A depth camera looks forward through an upright slot, 136 mm high and 28 mm wide with round ends, in the curved front panel of a robot's column, and needs a mount behind that panel. Measured from the column's axis, the panel's inner face has a radius of 126.1 mm; from 14 mm above the slot's middle downward it curves forward on an arc of about 697 mm. The camera is a round-ended bar, 116 mm high, 18 wide and 9 deep, which weighs 34 g, plugs in at the middle of its back, and must stand upright in the slot's middle with its face 123 mm from the axis and its view clear; the slot is in plain sight and is wiped with disinfectant, and 40 are needed a year.

The front of this piece has to copy a surface that curves two ways, while the camera needs a straight, upright seat. Resin printing gives both in one piece, and its fine surface takes paint well where it shows through the slot.

The outline is 152 × 44 mm, 8 mm larger than the slot all round. That leaves a glued rim 8 mm wide, plenty for 34 g, and no screws show.

The camera's pocket is 116.5 × 18.5 mm, with 0.25 mm of play on each side. Its floor lies 114 mm from the axis, which puts the camera's face at 123. The floor is 2.5 mm thick and has a 12 mm hole for the plug. The pocket is open to the front, so the camera is glued in, with the glue right round it to keep disinfectant from the plug.

From the camera's face the opening widens like a funnel, from 21 mm across to about 24 mm at the panel's back beside the slot's middle. The walls thus fall away from the lenses' view.

The wiping sets the size of the funnel's mouth, which is the slot's own 136 × 28 mm. At the slot's lower end, where the panel lies further forward, the funnel reaches its full size, and there it ends flush with the slot's edge. A mouth of 142 × 34 mm would reach 3 mm below that edge and leave a gutter behind the panel in which disinfectant and dirt stay, out of a cloth's reach.

The model, in FreeCAD:

```python
"""Camera holder. The z axis is the column's axis and -y is the front; z = 0 is the floor, 603 mm below the slot's middle."""

import math
import FreeCAD as App
import Part
from FreeCAD import Vector

WALL = 3.5  # ABS after forming
BOND = 0.1  # glue line
SLIP = 0.25  # play on each side of what goes into a printed seat
BASE_R, BELL_Z, SHOULDER_ARC, FLARE_ARC, BELL_ANGLE = 270, 140, 210, 690, 32
COLUMN_R = BASE_R - (SHOULDER_ARC + FLARE_ARC) * (1 - math.cos(math.radians(BELL_ANGLE)))
WAIST_Z = BELL_Z + (SHOULDER_ARC + FLARE_ARC) * math.sin(math.radians(BELL_ANGLE))
COLUMN_TOP = 759
PANEL_INSET = WALL + 0.16
DEPTH_Z, DEPTH_Y, DEPTH_SLOT, DEPTH_BAR = 603, -123, (136, 28), (116, 18, 9)


def sin(degrees):
    return math.sin(math.radians(degrees))


def cos(degrees):
    return math.cos(math.radians(degrees))


def bell(inset):
    """The solid bell from its shoulder up, so far under its skin."""
    arc = FLARE_ARC + inset

    def flare(angle):
        return Vector(COLUMN_R + FLARE_ARC - arc * cos(angle), 0, WAIST_Z - arc * sin(angle))

    turn, waist = flare(BELL_ANGLE), flare(0)
    profile = Part.Wire([
        Part.Arc(turn, flare(BELL_ANGLE / 2), waist).toShape(),
        *Part.makePolygon([
            waist,
            Vector(waist.x, 0, COLUMN_TOP),
            Vector(0, 0, COLUMN_TOP),
            Vector(0, 0, turn.z),
            turn,
        ]).Edges,
    ])
    return Part.Face(profile).revolve(Vector(0, 0, 0), Vector(0, 0, 1), 360)


def slot(length, width, y):
    """The outline of an upright slot around the camera's axis, facing the front."""
    r = width / 2
    low, high = DEPTH_Z - length / 2 + r, DEPTH_Z + length / 2 - r
    return Part.Wire([
        Part.Arc(Vector(r, y, high), Vector(0, y, high + r), Vector(-r, y, high)).toShape(),
        Part.LineSegment(Vector(-r, y, high), Vector(-r, y, low)).toShape(),
        Part.Arc(Vector(-r, y, low), Vector(0, y, low - r), Vector(r, y, low)).toShape(),
        Part.LineSegment(Vector(r, y, low), Vector(r, y, high)).toShape(),
    ])


length, width, depth = DEPTH_BAR
holder = Part.Face(slot(DEPTH_SLOT[0] + 16, DEPTH_SLOT[1] + 16, DEPTH_Y + depth + 2.5)).extrude(Vector(0, -30, 0))
holder = holder.common(bell(PANEL_INSET + WALL + BOND))

mouth = slot(*DEPTH_SLOT, DEPTH_Y - 7)  # no wider than the slot, so no gutter lies behind the panel
holder = holder.cut(Part.makeLoft([slot(length + 6, width + 3, DEPTH_Y), mouth], True))
holder = holder.cut(Part.Face(mouth).extrude(Vector(0, -20, 0)))

seat = slot(length + 2 * SLIP, width + 2 * SLIP, DEPTH_Y + depth)
holder = holder.cut(Part.Face(seat).extrude(Vector(0, -20, 0)))
holder = holder.cut(Part.makeCylinder(6, 30, Vector(0, DEPTH_Y + 15, DEPTH_Z), Vector(0, -1, 0)))  # the plug

result = holder
Part.show(result)
```
